A diver stops the vehicle by pulling a key off this post. The key's magnet holds a reed contact closed; the contact sits inside the post, in the dry.

Measure from the outer face of the hull's front cap, outward positive. The cap is 10 mm thick here, with a 16.2 mm hole and an outer recess 21.6 mm across and 1.5 deep for a 16 × 2 O-ring. The contact is 7.8 mm across and 30 long, with its lead going inward. The key has a bore of 20.5 mm, 16.4 deep, with the magnet just behind the bore's end; its rim needs a shoulder to stop on. The key must stay on by friction and come off even when pulled at a slant. Fittings around it stand up to 28 mm off the cap.

Outside is water at 0.1 MPa. A hand may push sideways on the key with 150 N, up to 69 mm out. One a year.

A steady magnetic field passes through aluminium, so the post can be a closed metal tube with no moving seal. It is turned from 6061 bar.

An 8 mm bore comes from inside and stops 5 mm short of the tip, which puts the contact about 5 mm from the magnet. The 30 mm head covers the O-ring's recess, and an M16 × 1.5 thread on the shank takes a nut inside the cap. Two flats, 27 mm apart, take a spanner while the nut is tightened.

The shoulder stands at 32 mm, beyond the 28 mm fittings, so fingers reach the key. A 2 mm O-ring in a 17 mm groove is squeezed 0.25 mm by the key's bore and gives the friction. Only a land 4.1 mm long, 20 mm across, guides the key. Behind it the neck drops to 18 mm and in front the nose tapers to 14 mm, so a slanted pull can't jam.

The hand makes 150 × 69 = 10,350 N mm, or at most 41 MPa at the root of the bored shank's thread.

The part in build123d (millimetres):

```python
"""Stop post. Holds the reed contact in the dry; the key's magnet works through its closed end."""

from build123d import *

SIDES = (-1, 1)  # port, starboard
POST_D, POST_L, POST_AF, POST_FLAT_L, POST_NOSE_D, POST_NOSE_L = 30, 32, 27, 12, 20, 16
POST_SHANK_L = 22
POST_BORE = 8
POST_DEEP = 43
POST_GROOVE_D, POST_GROOVE_W, POST_GROOVE_Z = 17, 2.5, 38.5
POST_LIP, POST_NECK_D, POST_TIP_D = 0.8, 18, 14  # only a short land guides the key, so a slanted pull can't jam it
POST_LAND = (POST_GROOVE_Z - POST_LIP, POST_GROOVE_Z + POST_GROOVE_W + POST_LIP)


def half_section(points):
    """The (r, z) half section of a round piece."""
    with BuildSketch(Plane.XZ) as section:
        Polygon(*points, align=None)
    return section.sketch


DOWN = (Align.CENTER, Align.CENTER, Align.MAX)
CUT = Mode.SUBTRACT

top, nose = POST_L + POST_NOSE_L, POST_NOSE_D / 2
with BuildPart() as post:
    revolve(half_section([(POST_BORE / 2, -POST_SHANK_L), (7, -POST_SHANK_L), (8, 1 - POST_SHANK_L), (8, 0), (POST_D / 2, 0), (POST_D / 2, POST_L - 1), (POST_D / 2 - 1, POST_L),
                          (POST_NECK_D / 2, POST_L), (POST_NECK_D / 2, POST_LAND[0]), (nose, POST_LAND[0]),
                          (nose, POST_GROOVE_Z), (POST_GROOVE_D / 2, POST_GROOVE_Z), (POST_GROOVE_D / 2, POST_GROOVE_Z + POST_GROOVE_W), (nose, POST_GROOVE_Z + POST_GROOVE_W),
                          (nose, POST_LAND[1]), (POST_TIP_D / 2, top), (0, top), (0, POST_DEEP), (POST_BORE / 2, POST_DEEP)]), axis=Axis.Z)  # M16 x 1.5
    with Locations(*[(s * (POST_AF / 2 + 2), 0, POST_L) for s in SIDES]):
        Box(4, POST_D, POST_FLAT_L, align=DOWN, mode=CUT)  # spanner flats

result = post.part
```
